Closes the gear case beside a driven cart wheel.

- Datum: the axle's centre, u toward the motor, v across; depth outward from the case wall's face.
- The wall follows a 148 mm radius round the axle and a 100 mm radius round u = 290, joined by tangents, and is 19 mm thick.
- M8 screws pass through it: five on radius 138.5 round the axle at 80, 130, 180, 230 and 280°, three on radius 90.5 round u = 290 at -80, 0 and 80°.
- A 200 mm hub turns through the cover in a 200 x 230 x 12 shaft seal.
- A gear's pin, 24.94 mm, stands 11.7 deep at u = 182.5 and loads the cover with 21 kN at peak.
- A 410 mm tyre turns 20 mm from the wall's face.
- With the wheel off, the cover must come away over the hub. The case needs a greasing point.
- Grease inside, wet grit outside. The case is put together with sealing compound.
- 240 a year.

Seal, pin and tyre leave little choice of depth. Plate of 12.7 mm holds the 12 mm seal at full width and keeps 7.4 mm from the tyre. I cut S355 to the wall's outline, then finish the seats for seal and pin in one set-up, because the pin places the cover, and the seal must then sit true to the hub.

The seal's seat is 230 mm, so cover and seal slide off over the 200 mm hub together. The pin's seat is 25 mm and runs right through, so sealing compound must also fill the 0.06 mm of play round the pin. At 21 kN over some 11 mm of depth it sees 76 MPa, which plain structural steel bears. Between the two seats 55 mm of plate remain.

All eight screws are countersunk, so nothing stands out toward the tyre. The greasing thread, M10 x 1, sits at u = 270, v = 55. That is 275 mm from the axle, beyond the tyre's 205 mm radius, where a grease gun can reach it.

The model, in CadQuery:

```python
"""Case cover."""

import math
import cadquery as cq

T13 = 12.7
LEAD_IN = 0.6
CLEAR = {3: 3.4, 4: 4.5, 5: 5.5, 6: 6.6, 8: 9, 10: 11, 12: 13.5, 16: 17.5}
SINK = 2.24  # countersunk head over thread, ISO 10642


def polar(r, angle, centre=(0, 0)):
    return (centre[0] + r * math.cos(math.radians(angle)), centre[1] + r * math.sin(math.radians(angle)))


DRIVE_PINION = (5, 18)
DRIVE_IDLER = (5, 25)
DRIVE_GEAR = (5, 48)
IDLER_AT = DRIVE_GEAR[0] * (DRIVE_GEAR[1] + DRIVE_IDLER[1]) / 2
MOTOR_AT = IDLER_AT + DRIVE_GEAR[0] * (DRIVE_IDLER[1] + DRIVE_PINION[1]) / 2
CASE_R, CASE_WALL = (148, 100), 19
CASE_SCREWS = [polar(CASE_R[0] - CASE_WALL / 2, a) for a in (80, 130, 180, 230, 280)] + [polar(CASE_R[1] - CASE_WALL / 2, a, (MOTOR_AT, 0)) for a in (-80, 0, 80)]
IDLER_NOSE = 25
CASE_SEAL_D = 230
NIPPLE_AT = (MOTOR_AT - 20, 55)


def case_outline():
    big, small = CASE_R
    turn = math.degrees(math.acos((big - small) / MOTOR_AT))
    return (
        cq.Workplane("XY")
        .moveTo(*polar(big, turn))
        .threePointArc((-big, 0), polar(big, -turn))
        .lineTo(*polar(small, -turn, (MOTOR_AT, 0)))
        .threePointArc((MOTOR_AT + small, 0), polar(small, turn, (MOTOR_AT, 0)))
        .close()
    )


cover = case_outline().extrude(T13).faces(">Z").workplane(origin=(0, 0, 0))
for x, d in ((0, CASE_SEAL_D), (IDLER_AT, IDLER_NOSE)):
    cover = cover.pushPoints([(x, 0)]).cskHole(d, d + 2 * LEAD_IN, 90)
cover = cover.pushPoints(CASE_SCREWS).cskHole(CLEAR[8], SINK * 8, 90)
cover = cover.pushPoints([NIPPLE_AT]).hole(10)  # M10 x 1

result = cover
```
